Ten of these plates alternate with ten others in a welded bellows that springs a pump seal shut. Need: 6,000 a year. The datum is the underside of this plate's rim; up is positive.

- Below, at the rim: a plate of 119 mm h8, welded edge to edge at height 0. Its trough has its top face at -1.3 mm, at 111.4 mm diameter.
- Above, at the bore: a plate with a 103.2 mm bore and a flat underside at +0.875 mm, also edge welded.
- The lowest plate sits on a steel mouth instead, rounded downwards at R3.2 from 118.2 to 113.6 mm diameter. It must not foul it when unloaded.
- A 101.6 mm shaft passes through; keep 0.5 mm clear.
- The bore moves 0.25 mm towards the rim plane in use, and must spring back.
- Liquid at up to 20.7 bar presses on top, with air below. The rim weld should be relieved of bending.
- Water, oils and mild chemicals, -20 to 200 °C.

The plate has to flex 0.25 mm and recover, yet bear 20.7 bar. I press it from 0.2 mm precipitation-hardening stainless strip, which is formed annealed and hardened after the plates are welded together. At 6,000 a year a die pays.

Flat lands 0.4 mm wide at rim and bore let the edges meet for welding. The bore's underside stands 0.675 mm above the rim's, so its top meets the next plate at 0.875 mm.

Between the lands, smooth sweeps form a trough 0.9 mm deep at 111.4 mm diameter. That leaves 0.4 mm to the trough below. Pressure closes this gap, the outer sweeps roll onto each other, and the rim weld is spared.

The steel mouth limits the depth. At 114.8 mm diameter it has fallen 0.49 mm and this plate 0.45 mm. A 1.3 mm trough would be 0.65 mm down there and would foul it.

Trough depth affects weld stress, so the first pressings need a profile trace.

CAD program (CadQuery, mm):

```python
"""Male diaphragm."""

import math

import cadquery as cq

BELLOWS_OD = 119
BELLOWS_ID = 103.2
PITCH = 1.75  # set by spacers while the welded core is hardened, to 0.3 over the whole stack
PLATE = 0.2  # within 0.01 after forming
PLATE_LAND = 0.4  # flat edge at which two plates meet; the weld goes 0.3 deep
TROUGH_D = 111.4
MALE_TROUGH = 0.9
SWEEP_D = BELLOWS_OD - 2 * PLATE_LAND
DISH = PITCH / 2 - PLATE  # the bore stands so far above the rim in a male plate, and below it in a female one
trough = MALE_TROUGH
dish = DISH


def sweep_middle(start, end, thickness=0):
    """Point where the two arcs of a sweep meet, raised square to the plate."""
    slope = 2 * math.atan2(end[1] - start[1], start[0] - end[0])
    return (
        (start[0] + end[0]) / 2 + thickness * math.sin(slope),
        (start[1] + end[1]) / 2 + thickness * math.cos(slope),
    )


rim = (SWEEP_D / 2, 0)
low = (TROUGH_D / 2, -trough)
bore = (BELLOWS_ID / 2 + PLATE_LAND, dish)

result = (
    cq.Workplane("XZ")
    # underside, from the rim to the bore
    .moveTo(BELLOWS_OD / 2, 0)
    .lineTo(*rim)
    .tangentArcPoint(sweep_middle(rim, low), relative=False)
    .tangentArcPoint(low, relative=False)
    .tangentArcPoint(sweep_middle(low, bore), relative=False)
    .tangentArcPoint(bore, relative=False)
    .lineTo(BELLOWS_ID / 2, dish)
    # upper side, back to the rim
    .lineTo(BELLOWS_ID / 2, dish + PLATE)
    .lineTo(bore[0], dish + PLATE)
    .tangentArcPoint(sweep_middle(low, bore, PLATE), relative=False)
    .tangentArcPoint((low[0], PLATE - trough), relative=False)
    .tangentArcPoint(sweep_middle(rim, low, PLATE), relative=False)
    .tangentArcPoint((rim[0], PLATE), relative=False)
    .lineTo(BELLOWS_OD / 2, PLATE)
    .close()
    .revolve(360, (0, 0, 0), (0, 1, 0))
)
```
